This rib closes the inner end of a removable front wing panel and passes the panel's twist to the fuselage. Datum: the trailing edge on the chord plane, y aft, z up, mm.

The wing section there has a 262 chord, and is 27 above and 14 below the chord plane at y = -178. Skins are 0.3 thick. Through the rib pass:

- main tube sleeve, 26 across, at (-135, 5.5)
- second tube's bush, 13 across, at (-80, 5)
- electrical plug, 24 x 10, at (-104, 5), with a flange behind the rib
- steel locating pin, 5.9 across, at (-235, 5), entering each time the wing is fitted
- spar tenon, 4 thick, from z = 0 to 7 at y = -202, swept 6.3°

The lift rotor pulls up with 150 N, 212 ahead of the main tube. The same rib should serve port and starboard: 120 a year.

The rotor's twist is 150 x 0.212 = 32 N m. Pin and second tube are 155 mm apart, so each takes about 205 N. On a 6 mm hole in 2 mm plate that is 17 MPa of bearing pressure. Strength is easy; wear from a steel pin that goes in at every rigging is the real concern. That speaks for hard 7075-T6 over plywood.

The rib is flat and has the same outline from either face, so one laser-cut part fits both wings. The holes are 26.2 and 13.2 for the bonded sleeve and bush, and 24.2 x 10.2 for the plug. The land between plug and second bush is 5.3 mm. The spar's slot is 4.3 wide, since the swept tenon crosses the plate at an angle.

Two windows ahead of the main tube save weight. The rib stops 14 mm before the trailing edge, where the section is too thin to be of use.

CAD program (CadQuery, mm):

```python
"""Front root rib."""

import math
import cadquery as cq

SKIN = 0.3
FAIRING_WALL = 1.2
SEAM = 0.08  # half the glue line between two shells
BOND = 0.12  # glue line between a skin and its frames
EDGE = 1  # half thickness of a trailing edge
WEDGE, WEDGE_SLOPES = 54, (0.175, 0.055)  # the straight rear part of every section, above and below
CREST = 0.68  # thickest place, as a share of the chord from the trailing edge


class Wing:
    def __init__(self, root, tip, root_chord, tip_chord, above, below, spar):
        self.root, self.tip = root, tip
        self.root_chord, self.tip_chord = root_chord, tip_chord
        self.above, self.below = above, below
        self.spar = spar


FRONT = Wing(root=260, tip=1310, root_chord=262, tip_chord=132, above=0.104, below=0.052, spar=(-202, -86))
ROOT_RIB = 2
SPAR = 4
RIB_TAIL, RIB_RIM = -14, 3.5  # where the end ribs stop, and the metal left round the root ribs' windows
RIB_WINDOWS = [(-258, -244), (-226, -210), (-180, -155)]
PLAY = 0.2  # of a tab in its slot
JOINERS = [(-135, 5.5, 25), (-80, 5, 12)]  # y, z, diameter
SLEEVE_WALL = 0.5
INCIDENCE_PIN = 6
PIN_AT = (-235, 5)
CONNECTOR = (24, 10, 12)
CONNECTOR_AT = (-104, 5)
TENON = (0, 7)  # lower and upper edge of the spar's ends


def solved(rising, value):
    """Where between 0 and 1 a rising function has this value."""
    low, high = 0, 1
    for _ in range(36):
        middle = (low + high) / 2
        low, high = (middle, high) if rising(middle) < value else (low, middle)
    return low


def bezier(poles, t):
    while len(poles) > 1:
        poles = [a + (b - a) * t for a, b in zip(poles, poles[1:])]
    return poles[0]


def foil(chord, above, below, inset):
    """Fifteen poles of an aerofoil, from the trailing edge over the top, round the nose and back."""
    wedge, crest, halves = min(WEDGE, 0.46 * chord), CREST * chord, []
    third = (crest - wedge) / 3
    for way, high, slope in zip((1, -1), (above, below), WEDGE_SLOPES):
        slope = min(slope, (high - EDGE) / (wedge + third))
        poles = [(inset, EDGE + slope * inset - inset), (wedge, EDGE + slope * wedge - inset), (wedge + third, EDGE + slope * (wedge + third) - inset),
                 (crest - third, high - inset), (crest, high - inset), (crest + 0.55 * (chord - inset - crest), high - inset),
                 (chord - inset, 0.48 * (high - inset)), (chord - inset, 0)]
        halves.append([cq.Vector(-s, way * h) for s, h in poles])
    return halves[0] + halves[1][-2::-1]


def foil_wire(p):
    return cq.Wire.assembleEdges(
        [cq.Edge.makeLine(p[0], p[1]), *(cq.Edge.makeBezier(p[k:k + 4]) for k in (1, 4, 7, 10)), cq.Edge.makeLine(p[13], p[14]), cq.Edge.makeLine(p[14], p[0])])


def chord_at(wing, x):
    return wing.root_chord + (wing.tip_chord - wing.root_chord) * (x - wing.root) / (wing.tip - wing.root)


def flat_foil(wing, x, inset=SKIN + BOND):
    chord = chord_at(wing, x)
    return foil(chord, wing.above * chord, wing.below * chord, inset)


def foil_heights(poles, y):
    heights = []
    for half in (poles[:6:-1], poles[:8]):
        curve = half[:2] if y > half[1].x else half[1:5] if y > half[4].x else half[4:]
        along = [-p.x for p in curve]
        heights.append(bezier(curve, solved(lambda t: bezier(along, t), -y)).y)
    return heights


def wing_room(wing, x, y):
    """Floor and ceiling inside the skins, less the glue line."""
    return foil_heights(flat_foil(wing, x), y)


def spar_y(wing, x):
    return wing.spar[0] + (wing.spar[1] - wing.spar[0]) * (x - wing.root) / (wing.tip - wing.root)


def spar_sweep(wing):
    return math.atan2(wing.spar[1] - wing.spar[0], wing.tip - wing.root)


def spar_slot(wing, thickness):
    """Width of the gap that the swept spar needs in a rib."""
    return SPAR / math.cos(spar_sweep(wing)) + thickness * math.tan(spar_sweep(wing)) + PLAY / 2


def block(y, z, width, height):
    """A cutter for a rectangular opening in the rib."""
    return cq.Workplane("YZ").center(y, z).rect(width, height).extrude(ROOT_RIB, both=True)


def round_hole(y, z, diameter):
    return cq.Workplane("YZ").center(y, z).circle(diameter / 2).extrude(ROOT_RIB, both=True)


wing = FRONT
x = wing.root + 2 * SEAM + ROOT_RIB / 2
thickness = ROOT_RIB

# the section, cut off at the rib's tail
poles = flat_foil(wing, x + thickness / 2)
floor, ceiling = foil_heights(poles, RIB_TAIL)
outline = [cq.Vector(RIB_TAIL, ceiling), *poles[1:14], cq.Vector(RIB_TAIL, floor)]
section = cq.Sketch().face(foil_wire(outline)).clean()
rib = cq.Workplane("YZ").placeSketch(section).extrude(thickness / 2, both=True)

# slot for the spar
rib = rib.cut(block(spar_y(wing, x), sum(TENON) / 2, spar_slot(wing, thickness), TENON[1] - TENON[0] + PLAY))

# holes for the joiners' sleeves and the incidence pin
for y, z, d in JOINERS:
    rib = rib.cut(round_hole(y, z, d + PLAY + 2 * SLEEVE_WALL))
rib = rib.cut(round_hole(*PIN_AT, INCIDENCE_PIN))

# window for the connector or its leads
rib = rib.cut(block(*CONNECTOR_AT, CONNECTOR[0] + PLAY, CONNECTOR[1] + PLAY).edges("|X").fillet(2))

# the root rib's windows
for fore, aft in (window for window in RIB_WINDOWS if window[0] > 10 - wing.root_chord):
    floors, ceilings = zip(*(wing_room(wing, wing.root, y) for y in (fore, aft)))
    low, high = max(floors), min(ceilings)
    rib = rib.cut(
        block((fore + aft) / 2, (low + high) / 2, aft - fore, high - low - 2 * (RIB_RIM + FAIRING_WALL))
        .edges("|X").fillet(4)
    )

result = rib
```
